Rotor shaft of a servo motor, 24.84 N m peak and up to 3,000 rpm. Positions are from the motor's mounting face, minus toward the driven machine.

The customer's hub needs 22 h6 out to -55, an 8 × 7 × 40 key centred at -31, and an M6 thread in the end. Belts pull 686 N at -31, and 196 N acts along the shaft either way. A 28 mm lip seal runs from -3.7 to 3.3, in splash water. A ball bearing of 30 bore and 16 width starts at 6.5 and goes on from the front. The rotor core, bore 30, sits from 24 to 70. A second bearing, 20 × 14, starts at 82, with a standard 1.2 mm circlip behind it. Last comes a magnet holder with a 10 mm bore, starting at 99.5 and held by an M3 screw.

Stress is low. In the 21.6 mm relief groove at the hub's shoulder, 686 N × 24 mm gives about 17 MPa in bending and the peak torque about 13 MPa in shear. Plain C45 is enough, and its surface can be hardened where the seal runs.

Diameters step so that everything slides on: 22 for the hub, a flat 25.4 shoulder for it at -7, a cone that leads the seal onto its 28 track, then 30 for the bearing, which passes the track without touching it. A 36 collar between 22.5 and 24 stops the bearing on one side and the core on the other. The core's seat is knurled to 30.05, so it grips the 30 bore. Behind it a 28 neck gives the rear bearing its shoulder.

The bearing seats, track and output end are ground between centres after hardening, and reliefs at the shoulders let the wheel run out. A 10 mm stub, 4 long and tapped M3, centres the magnet holder.

The part in CadQuery (millimetres):

```python
"""Shaft."""

import math
import cadquery as cq

LEAD_IN = 0.5
SEAL_D = 28
FRONT_BEARING = (30, 40.3, 62, 16, 9.53)  # 6206: bore, over the inner ring, outside, width, ball
FRONT_BEARING_Z = 6.5
FRONT_BEARING_END = FRONT_BEARING_Z + FRONT_BEARING[3]
REAR_BEARING = (20, 28.6, 47, 14, 7.94)  # 6204
REAR_BEARING_Z = 82
REAR_BEARING_END = REAR_BEARING_Z + REAR_BEARING[3]
SHEET, SHEETS = 0.5, 92
STACK = SHEET * SHEETS
STACK_Z = 24
CORE_BORE = 30
SHAFT_D, SHAFT_L, SHAFT_SHOULDER = 22, 55, -7
SHOULDER_D, SEAL_CONE, TRACK_END = 25.4, 3, 5.5  # a hub bears on the flat shoulder; behind it a cone leads the seal onto its track
RELIEF, RELIEF_W = 0.4, 1.5
COLLAR_D, NECK_D = 36, 28
JOURNAL_FIT, KNURL_FIT = 0.01, 0.05
SHAFT_END, STUB_D, STUB_L = 99.5, 10, 4
CLIP_GROOVE_D = 19
CLIP_GROOVE_W = 1.3
KEY_W, KEY_H, KEY_L, KEY_DEPTH, KEY_Z = 8, 7, 40, 4, -31  # DIN 6885 A
KEYWAY_W, KEYWAY_L = KEY_W - 0.03, KEY_L + 0.2  # P9
END_THREAD, END_THREAD_L = 6, 20
STUB_THREAD_L = 7.5
CENTRES = 7.5, 4  # mouths of the 60 degree centres


def section(points):
    """Half a section through the axis, with corners (radius, z)."""
    return cq.Workplane("XZ").polyline(points).close()


def drilled(thread, pitch, depth):
    """A blind tapped hole below the XY plane: the thread at its major diameter, then the tap drill with its point."""
    core, run_out = (thread - pitch) / 2, 1.6 * pitch
    return section([
        (0, 0), (thread / 2, 0), (thread / 2, -depth), (core, -depth), (core, -depth - run_out),
        (0, -depth - run_out - core * math.tan(math.radians(20)))]).revolve(360, (0, 0, 0), (0, 1, 0))


def shaft_corners():
    """The turned outline from the output end to the encoder end."""
    end, front, rear = SHAFT_D / 2, (FRONT_BEARING[0] + JOURNAL_FIT) / 2, (REAR_BEARING[0] + JOURNAL_FIT) / 2
    track, collar, core, neck, stub = SEAL_D / 2, COLLAR_D / 2, (CORE_BORE + KNURL_FIT) / 2, NECK_D / 2, STUB_D / 2 - 0.01
    return [
        (end - 1, -SHAFT_L), (end, 1 - SHAFT_L), (end, SHAFT_SHOULDER), (SHOULDER_D / 2, SHAFT_SHOULDER), (track, SHAFT_SHOULDER + SEAL_CONE), (track, TRACK_END),
        (front - LEAD_IN, TRACK_END), (front, TRACK_END + LEAD_IN), (front, FRONT_BEARING_END), (collar, FRONT_BEARING_END),
        (collar, STACK_Z), (core, STACK_Z), (core, STACK_Z + STACK + 0.5), (neck, STACK_Z + STACK + 3), (neck, REAR_BEARING_Z), (rear, REAR_BEARING_Z), (rear, SHAFT_END - LEAD_IN),
        (rear - LEAD_IN, SHAFT_END), (stub, SHAFT_END), (stub, SHAFT_END + STUB_L - LEAD_IN), (stub - LEAD_IN, SHAFT_END + STUB_L)]


SHAFT_GROOVES = [
    (SHAFT_D - RELIEF, SHAFT_SHOULDER - RELIEF_W, RELIEF_W), (SEAL_D - RELIEF, TRACK_END - RELIEF_W, RELIEF_W), (FRONT_BEARING[0] - RELIEF, FRONT_BEARING_END - RELIEF_W, RELIEF_W),
    (REAR_BEARING[0] - RELIEF, REAR_BEARING_Z, RELIEF_W), (CLIP_GROOVE_D, REAR_BEARING_END, CLIP_GROOVE_W)]

shaft = section([(0, -SHAFT_L), *shaft_corners(), (0, SHAFT_END + STUB_L)]).revolve(360, (0, 0, 0), (0, 1, 0))

for root, start, width in SHAFT_GROOVES:
    shaft = shaft.cut(cq.Workplane("XY").workplane(offset=start).circle(COLLAR_D).circle(root / 2).extrude(width))

keyway = (
    cq.Workplane(cq.Plane((0, SHAFT_D / 2 - KEY_DEPTH, KEY_Z), xDir=(0, 0, 1), normal=(0, 1, 0)))
    .slot2D(KEYWAY_L, KEYWAY_W)
    .extrude(KEY_H)
)
shaft = shaft.cut(keyway)

shaft = shaft.cut(drilled(END_THREAD, 1, END_THREAD_L).rotate((0, 0, 0), (1, 0, 0), 180).translate((0, 0, -SHAFT_L)))
shaft = shaft.cut(drilled(3, 0.5, STUB_THREAD_L).translate((0, 0, SHAFT_END + STUB_L)))

for z, way, mouth in ((-SHAFT_L, 1, CENTRES[0]), (SHAFT_END + STUB_L, -1, CENTRES[1])):
    centre = section([(0, z), (mouth / 2, z), (0, z + way * mouth / 2 / math.tan(math.radians(30)))])
    shaft = shaft.cut(centre.revolve(360, (0, 0, 0), (0, 1, 0)))

result = shaft
```
